Pressed into a steel bolt's head, this plug cushions the plate of an air slide at the end of its return stroke. The head has a blind recess 5.4 mm in diameter and 3 mm deep, with a 0.3 mm chamfer at its mouth, and the plug must stand 0.8 mm out of it, stay in without glue, and absorb 0.045 J with 70 N of thrust still pushing. One goes into each of 10,000 slides a year.

A thin pad 0.8 mm high would be nearly solid under a blow, so the plug stands on the recess floor and springs over its whole 3.8 mm. Urethane hardly changes volume and must bulge when pressed. The body is therefore 5 mm in diameter, which leaves 0.2 mm all round in the recess. The lasting thrust is 70 N on the chamfered end's 15.2 mm², or 4.6 MPa.

Six crush ribs hold it. They measure 5.7 mm over their crests, 0.3 mm more than the recess, and the gaps between them stay free for the bulge. The ribs stop 0.8 mm short of each end, so they lie wholly inside the recess and both ends are alike. It can be pressed in either way round.

It is injection moulded in TPU of 55 Shore D, parted at mid-length. The hardness matters: over the 0.8 mm that the plug stands out, blow and thrust bring up to 0.045 + 0.056 = 0.101 J. At about 85 MPa, the body's 19.6 mm² make a spring of 85 × 19.6 / 3.8 = 438 N/mm, which takes 438 × 0.8² / 2 = 140 N mm, or 0.14 J, over the same way, so the plate stops short of the steel head. A much softer grade could let it strike. The gate sits between two ribs, where its stub clears the recess if it is kept under 0.2 mm.

The part in OpenSCAD (millimetres):

```openscad
// Bolt bumper. Alike at both ends. It stands on the floor of the bolt's recess and springs over its whole length; between the ribs it has room to bulge.

$fn = 96;

LEAD_IN = 0.3;
BOLT_RECESS_D = 5.4;
BOLT_RECESS = 3;
TIP_D = 5;
TIP_T = 0.8;  // how far the bumper stands out of the head
TIP_L = BOLT_RECESS + TIP_T;
TIP_RIBS = 6;  // crush ribs
RIB_D = 0.8;
RIB_GRIP = 0.3;  // over the ribs, on the diameter

crest = BOLT_RECESS_D + RIB_GRIP;
rib = TIP_L - 2 * TIP_T;

// A cylinder on z = 0 with both rims chamfered.
module chamfered_cylinder(d, length) {
    rotate_extrude()
        polygon([
            [0, 0],
            [d / 2 - LEAD_IN, 0],
            [d / 2, LEAD_IN],
            [d / 2, length - LEAD_IN],
            [d / 2 - LEAD_IN, length],
            [0, length]
        ]);
}

module crush_rib(length) {
    translate([0, 0, -length / 2])
        chamfered_cylinder(RIB_D, length);
}

module tip() {
    union() {
        chamfered_cylinder(TIP_D, TIP_L);
        for (i = [0 : TIP_RIBS - 1])
            rotate([0, 0, 180 / TIP_RIBS + i * 360 / TIP_RIBS])
                translate([(crest - RIB_D) / 2, 0, TIP_L / 2])
                    crush_rib(rib);
    }
}

tip();
```
